- Two racks drive this shaft through 90°; it turns a valve below and a position box above.
- z is measured along its axis from the middle of the racks.
- Racks: module 2, 20°, 42 mm wide, on opposite sides, datum lines 14.6 mm from the axis. Stroke 22 mm, 4.33 kN each at 8 bar, reversing for 50,000 cycles.
- Housing: 35 mm bore at z = −54 to −36, the only way in; 20 mm bush at 42 to 50; 20.2 mm bore to the deck at 54. On the deck, round the shaft, lie a thrust washer and a shim, 1 mm thick each. Both ends must hold 8 bar.
- Stop cam: 21 mm hexagon bore, z = 23 to 40.7.
- Valve stem: 13.85 mm square, reaching up to z = −38. Fixed parts below end at −51.5.
- Position box: needs a shaft end 20 mm above the deck with a 4 × 4 mm slot.
- A fitter must be able to turn it by spanner without air.
- Build 3,000 a year.

A 22 mm stroke for a quarter turn asks for a pitch radius of 22 / (π/2) = 14 mm, so 14 teeth of module 2. Together the racks give 2 × 4.33 × 14 = 121 N m. That passes through small teeth and reverses, hence 42CrMo4, turned, hobbed, hardened and ground, then nickel-plated.

Fewer than 17 standard teeth would be undercut at the root. Shifting the profile out by 0.6 mm avoids this and suits the racks' position.

Everything enters from below, so the diameters shrink upward: 34.7 mm journal, 33.2 mm over the teeth, 24 mm, then 19.95 mm. The journal is wider than the teeth, so an 18 mm long neck, 24 mm across, gives the hob room to run out.

The lower end has a 14 mm square socket, 15 mm deep, with a drilled pilot beyond it for chips. Grooves take a guide ring, two O-rings and a circlip above the deck. Flats 16 mm across at the top fit a common spanner.

CAD program (CadQuery, mm):

```python
"""Pinion."""

import math
import cadquery as cq


def polar(r, angle):
    return r * math.cos(math.radians(angle)), r * math.sin(math.radians(angle))


def steps(z, *lengths, lead=0.5):
    """Profile of a stepped shaft that starts at z; each length is (diameter, the z where it ends)."""
    ds, points = [0, *(d for d, _ in lengths), 0], [(0, z)]
    for before, (d, end), after in zip(ds, lengths, ds[2:]):
        points += [(d / 2 - lead, z), (d / 2, z + lead)] if d - before > 2 * lead > 0 else [(d / 2, z)]
        points += [(d / 2, end - lead), (d / 2 - lead, end)] if d - after > 2 * lead > 0 else [(d / 2, end)]
        z = end
    return [*points, (0, z)]


SPIGOT_D = 35
SPIGOT_H = 3
SQUARE = 14
FIT = 0.05
ACTUATOR_H = 108
DECK_Z = ACTUATOR_H / 2
MODULE, TEETH, SHIFT, PRESSURE_ANGLE, BACKLASH, FACE_W = 2, 14, 0.3, 20, 0.12, 42
PITCH_R, TOOTH_PITCH = MODULE * TEETH / 2, math.pi * MODULE
RACK_LINE = PITCH_R + SHIFT * MODULE
PINION_BOTTOM, PINION_TOP, SLOT = SPIGOT_H - DECK_Z, DECK_Z + 20, 4  # VDI/VDE 3845: 20 high, slot 4 x 4
LOWER_BUSH = (32, SPIGOT_D, 4)
UPPER_BUSH = (20, 22, 8)
STOP_CAM_Z = 23
STOP_CAM_H = 17.7
HEXAGON = 21
PINION = [(SPIGOT_D - 0.3, -FACE_W / 2), (2 * (RACK_LINE + MODULE), FACE_W / 2), (24, 40), (UPPER_BUSH[0] - FIT, PINION_TOP)]
HOB_RUN_OUT, BUSH_GROOVE = (24, -FACE_W / 2 - 18, 18), (LOWER_BUSH[0] - FIT, PINION_BOTTOM + 1.2, LOWER_BUSH[2] + 0.1)
SPANNER_FLATS, SPANNER_Z = 16, PINION_TOP - 12  # to turn the valve without air
PINION_GROOVES = [(31.7, -44.5, 2.6), (17.1, 50.9, 2.6), (19, DECK_Z + 2.1, 1.3)]  # two O-rings; DIN 471 circlip
SOCKET_DEPTH, SOCKET_PILOT = 15, (14.5, 18)


def at_height(z):
    return cq.Workplane("XY", origin=(0, 0, z))


def ring(bore, outside, length, z=0):
    return at_height(z).circle(outside / 2).circle(bore / 2).extrude(length)


def beyond_flats(across_x, across_y, z0, z1):
    """What is milled off a shaft to leave two or four flats."""
    return at_height(z0).circle(across_x + across_y).rect(across_x, across_y).extrude(z1 - z0)


def tooth_gap():
    """The room between two involute teeth, about +x."""
    alpha = math.radians(PRESSURE_ANGLE)
    base, root, tip = PITCH_R * math.cos(alpha), RACK_LINE - 1.25 * MODULE, RACK_LINE + MODULE + 0.5
    half = (TOOTH_PITCH / 2 - 2 * SHIFT * MODULE * math.tan(alpha) + BACKLASH) / (2 * PITCH_R) - math.tan(alpha) + alpha
    rolls = [math.sqrt(tip**2 - base**2) / base * k / 6 for k in range(7)]
    flank = [polar(base * math.hypot(1, t), math.degrees(half + t - math.atan(t))) for t in rolls]
    other = [(x, -y) for x, y in reversed(flank)]
    return (
        cq.Workplane("XY")
        .spline(flank)
        .lineTo(*other[0])
        .spline(other)
        .threePointArc((root, 0), flank[0])
        .close()
        .extrude(FACE_W / 2, both=True)
    )


pinion = cq.Workplane("XZ").polyline(steps(PINION_BOTTOM, *PINION)).close().revolve(360, (0, 0), (0, 1))
for root, z, width in [*PINION_GROOVES, BUSH_GROOVE, HOB_RUN_OUT]:
    pinion = pinion.cut(ring(root, root + 12, width, z))

gap = tooth_gap().val()
pinion = pinion.cut(cq.Workplane("XY").polarArray(0, 90, 360, TEETH).eachpoint(lambda loc: gap.moved(loc)))

stop_cam = (
    at_height(STOP_CAM_Z)
    .circle(HEXAGON)
    .polygon(6, (HEXAGON - FIT) / math.cos(math.pi / 6))
    .extrude(STOP_CAM_H)
)
pinion = (
    pinion.cut(stop_cam)
    .cut(beyond_flats(SPANNER_FLATS, SPANNER_FLATS, SPANNER_Z, PINION_TOP))
    .cut(at_height(PINION_BOTTOM).circle(SOCKET_PILOT[0] / 2).extrude(SOCKET_PILOT[1]))
    .cut(at_height(PINION_BOTTOM).rect(SQUARE, SQUARE).extrude(SOCKET_DEPTH))  # ISO 5211 square
    .cut(at_height(PINION_TOP).box(SLOT, HEXAGON, 2 * SLOT))
)

result = pinion
```
